An installer laces eight insulated wires, 0.86 to 1.20 mm thick, into this block and trims them flush. A lid then drives it down onto eight slotted forks with 145 N in all.

Sizes in mm, x back from the plug's nose, z up from its contact face:
- It lands on a floor at z 3.85, between faces at x 21.4 and x 33.6.
- Forks are 0.4×2.0 with tips at z 6.95. Four stand across the plug at (24.2, 3), (22.9, 1), (24.2, −1), (22.9, −3); four lengthwise at x 28.5 and 31.5, y ±3.6. Tines spread slightly.
- Wires should finish centred near z 5.1.
- The lid is 9.3 wide inside, its roof at z 12.2. It pushes at x 26.8, y 4.65–5.8 each side, down to z 6.95. Below that, the room is 11.8 wide, but only 9.3 ahead of x 25, where the lid's sides swing down.
- Cable arrives from behind at z 7.9.

Flame class V-0; 500,000 a year. Moulded walls: 1.0 least, 0.7 in easy-flowing resins.

Wire channels set the wall thickness. The front forks are 2.0 mm apart and a 1.20 mm wire needs a 1.25 mm channel, which leaves ribs of 0.75 mm. V-0 nylon 6 flows well enough to fill them.

Each channel runs on both sides of its fork, so its roof pushes the wire down evenly into the slot. The outermost 0.4 mm narrows to 0.8 mm and pinches even the thinnest insulation, holding the wires while they are trimmed. Reliefs of 2.2 x 0.8 mm give the tines room to spread. At the front forks, such reliefs alone would cut the walls below the 0.7 mm least: to 0.28 mm in the ribs, 0.42 mm at the block's sides and 0.5 mm between the two rows. So the three ribs are cut away from x 22.5 to 24.6, and the reliefs of the two outer forks run out through the sides.

The roofs over the wires stay, and push on both sides of each front fork. Where the ribs are cut away, the roofs of the middle two wires are 0.8 mm wide; at the channel's full 1.25 mm, their edges would thin out to nothing. Behind the forks, the ribs end in posts of 0.7 x 0.75 mm, which keep the wires in line.

Wires come down a T-shaped well, 4.2 mm wide with a 7.1 mm cross slot that brings the front four in line with their forks. The cross slot runs from x 25.3 to 26.7, which leaves 0.7 mm before and behind it; 0.2 mm further back, it would leave 0.5 mm behind. The block is 12.0 mm long, with 0.1 mm at each end. Shoulders at z 6.85 take the lid's push, and the mould parts there, so everything below pulls straight out. The reliefs of the two outer front forks reach z 7.15, so the parting line steps up 0.3 mm where they open at the sides.

The model, in FreeCAD:

```python
"""Wire holder."""

import math

import FreeCAD as App
import Part
from FreeCAD import Vector

DRAFT = 0.6  # degrees
WALL, GAP, PLAY, ROUND = 1.2, 0.1, 0.2, 0.4
SLOT_DEPTH = 1.65
CHANNEL_W = 11.8
BOARD_Z, BOARD_T = SLOT_DEPTH, 1.0
BOARD_TOP = BOARD_Z + BOARD_T
FORK_W = 2.0
FORK_H = 4.3
FRONT_X, FORK_PITCH = (24.2, 22.9), 2.0  # front forks, staggered so that spread tines can't touch
SIDE_X, SIDE_Y = (28.5, 31.5), 3.6
FRONT_FORKS = {pin: (FRONT_X[k % 2], (1.5 - k) * FORK_PITCH) for k, pin in enumerate((1, 2, 7, 8))}
SIDE_FORKS = {3: (SIDE_X[0], SIDE_Y), 6: (SIDE_X[1], SIDE_Y), 4: (SIDE_X[1], -SIDE_Y), 5: (SIDE_X[0], -SIDE_Y)}
INNER_W = CHANNEL_W - 2 * GAP
DECK_Z = BOARD_TOP + WALL
BULKHEAD_X = 33.6
GUIDE_X = 21.4
SPLIT_Z = 6.85
END_X = 41.7
CAP_INSIDE_W = 9.3
HOLDER_X, COMB_X, SHOULDER_Z, HOLDER_TOP = (GUIDE_X + GAP, BULKHEAD_X - GAP), 25.1, SPLIT_Z, 10.0
WELL_X, WELL_W, CROSS_W, WELL_TOP = (25.3, 26.7), 4.2, 7.1, 8.2  # T-shaped well: its cross slot brings each front core in line with its fork
WIRE_Z = 5.1
CHANNEL = 1.25
FUNNEL = 1.4
RELIEF_W = 0.8
ROOF_W = 0.8  # left over the middle wires where the ribs are cut away; a full channel's width would end in feather edges
THROAT, THROAT_L = 0.8, 0.4  # its outer end pinches insulation of 0.86 to 1.2

X, Y = Vector(1, 0, 0), Vector(0, 1, 0)


def block(x, width, z, draft=0):
    """Extrudes a rectangle from z[0] to z[1], narrowing by the draft."""
    height = abs(z[1] - z[0])
    inset = height * math.tan(math.radians(draft))
    wedge = Part.makeWedge(
        x[0], 0, -width / 2, -width / 2 + inset, x[0] + inset,
        x[1], height, width / 2, width / 2 - inset, x[1] - inset,
    )
    # a wedge narrows along y
    wedge.rotate(Vector(0, 0, 0), X, 90 if z[1] > z[0] else -90)
    wedge.translate(Vector(0, 0, z[0]))
    return wedge


def wire_ways(places, width, across, start, run):
    """Channels that are open below, with a funnel and a round seat."""
    ways = []
    for u in places:

        def point(du, z):
            return start + across * (u + du) + Vector(0, 0, z)

        funnel_top = DECK_Z + FUNNEL - width
        left, right = point(-width / 2, WIRE_Z), point(width / 2, WIRE_Z)
        sides = Part.makePolygon([
            right,
            point(width / 2, funnel_top),
            point(FUNNEL / 2, DECK_Z),
            point(-FUNNEL / 2, DECK_Z),
            point(-width / 2, funnel_top),
            left,
        ])
        seat = Part.Arc(left, point(0, WIRE_Z + width / 2), right).toShape()
        ways.append(Part.Face(Part.Wire(sides.Edges + [seat])).extrude(run))
    return ways


def pockets(places, length, width):
    """Drafted pockets in the underside, centred on the places."""
    z = (DECK_Z, DECK_Z + FORK_H + PLAY - WALL)
    return [
        block((x - length / 2, x + length / 2), width, z, DRAFT).translated(Vector(0, y, 0))
        for x, y in places
    ]


width, front_y = CAP_INSIDE_W - 2 * GAP, [y for _, y in FRONT_FORKS.values()]

holder = (
    block(HOLDER_X, width, (SHOULDER_Z, HOLDER_TOP), DRAFT)
    .fuse(block(HOLDER_X, width, (SHOULDER_Z, DECK_Z), DRAFT))
    .fuse(block((COMB_X, HOLDER_X[1]), INNER_W, (SHOULDER_Z, DECK_Z), DRAFT))  # the cap's bosses bear on these shoulders
    .removeSplitter()
    .cut(block((HOLDER_X[0] + WALL, END_X), CROSS_W, (WELL_TOP, HOLDER_TOP)))
)

well = (
    block(WELL_X, CROSS_W, (DECK_Z, WELL_TOP), DRAFT)
    .fuse(block((WELL_X[0], END_X), WELL_W, (DECK_Z, WELL_TOP), DRAFT))
    .removeSplitter()
)
corners = [
    e for e in well.Edges
    if abs(e.CenterOfMass.x - WELL_X[1]) < GAP and DECK_Z + GAP < e.CenterOfMass.z < WELL_TOP - GAP
]
well = well.makeFillet(ROUND, corners)
holder = holder.cut(well)

front_throats = wire_ways(front_y, THROAT, Y, Vector(WELL_X[0] + GAP, 0, 0), X * -WELL_X[0])
front_channels = wire_ways(
    front_y, CHANNEL, Y, Vector(HOLDER_X[0] + THROAT_L, 0, 0), X * (WELL_X[0] - HOLDER_X[0])
)
side_throats = wire_ways(SIDE_X, THROAT, X, Vector(0, INNER_W / 2, 0), Y * -INNER_W)
side_channels = wire_ways(
    SIDE_X, CHANNEL, X, Vector(0, INNER_W / 2 - THROAT_L, 0), Y * -(INNER_W - 2 * THROAT_L)
)
holder = holder.cut(front_throats).cut(front_channels).cut(side_throats).cut(side_channels)

# reliefs for the tines
reliefs = (
    pockets(FRONT_FORKS.values(), RELIEF_W, FORK_W + 2 * GAP)
    + pockets(SIDE_FORKS.values(), FORK_W + 2 * GAP, RELIEF_W)
)

# the ribs and side walls beside the front forks, which the reliefs would leave too thin
thin_walls = pockets(
    [(sum(FRONT_X) / 2, y) for y in (-FORK_PITCH, 0, FORK_PITCH)],
    FRONT_X[0] - FRONT_X[1] + RELIEF_W,
    FORK_PITCH - ROOF_W,
) + pockets(
    [(x, y / abs(y) * CAP_INSIDE_W / 2) for x, y in FRONT_FORKS.values() if abs(y) > FORK_PITCH],
    RELIEF_W,
    FORK_W,
)

result = holder.cut(reliefs).cut(thin_walls).removeSplitter()
Part.show(result)
```
